The vertical shaft of a small robot must end its upward travel softly if control fails. The shaft is 20 across and runs through a ball spline nut. Datum is the nut's lower end, z = 0; the last stretch of the nut above it is 31 across and plain. A steel collar on the shaft, 36 across, comes up from below and stops at z −10 in normal work. Contact should begin about 1 mm later. Around the nut is a fixed bore of 40, which ends at z = 0. The nut turns at up to 333 rpm. The drive can push with 750 N, and 10 kg may arrive at 1.1 m/s, with 1 kg of shaft and collars. A screw nut of lead 20 drives the shaft and must stop with it: nut and pulley have about 1.25 × 10⁻⁴ kg m², and the motor's rotor, 1.5 times as fast, about 0.2 × 10⁻⁴. Indoor use; 500 pieces a year, replaceable by hand once the collar is off.

A urethane cap on the nut's end does this without screws. A 6 mm skirt, bored 30.4, grips the 31 mm tail with 0.6 mm of stretch, about 2%. It can be pushed on and pulled off by hand.

Below the nut the cap is 9 mm thick, so the collar meets it 1 mm past its normal stop. The outside is 36, like the collar, and leaves 2 mm to the fixed bore, about 1.7 once the skirt is stretched. The 22 bore clears the shaft by 1 mm all round.

At 750 N the face, about 547 mm² inside its chamfers, carries 1.4 MPa. The nut's end backs only about 339 mm² of the cap, from 23 to 31 across, so there it is 2.2 MPa. The payload brings ½ × 10 × 1.1² = 6 J, and shaft and collars 0.6 J. At 1.1 m/s the screw nut turns at 346 rad/s and the rotor at 518, which adds 7.5 and 2.7 J. That makes about 17 J, besides 0.75 J from the drive for each millimetre of squeeze; the squeeze under that blow is to be tested. At 500 a year I turn it from TPU bar and save the cost of a mould.

CAD program (OpenSCAD, mm):

```openscad
// Nut buffer.

$fn = 96;

LEAD_IN = 0.5;

SPLINE_TAIL = 31;
// the upward stop: a urethane cap on the spline nut's end; the height is what stands below the fixed bore
NUT_BUFFER_D = 36;
NUT_BUFFER_HEIGHT = 9;
// its skirt grips the nut's tail
NUT_BUFFER_BORE = 22;
NUT_BUFFER_SKIRT = 6;
NUT_BUFFER_GRIP = 0.6;

// The half section of the buffer, corners as [radius, z]; the corners that stand out get a chamfer.
module lathe_section() {
    r = NUT_BUFFER_D / 2;
    bore = NUT_BUFFER_BORE / 2;
    grip = (SPLINE_TAIL - NUT_BUFFER_GRIP) / 2;
    low = -NUT_BUFFER_HEIGHT;
    high = NUT_BUFFER_SKIRT;

    polygon([
        // outside, upwards
        [r - LEAD_IN, low],
        [r, low + LEAD_IN],
        [r, high - LEAD_IN],
        [r - LEAD_IN, high],
        // inside, downwards
        [grip + LEAD_IN, high],
        [grip, high - LEAD_IN],
        [grip, 0],
        [bore + LEAD_IN, 0],
        [bore, -LEAD_IN],
        [bore, low + LEAD_IN],
        [bore + LEAD_IN, low]
    ]);
}

rotate_extrude() lathe_section();
```
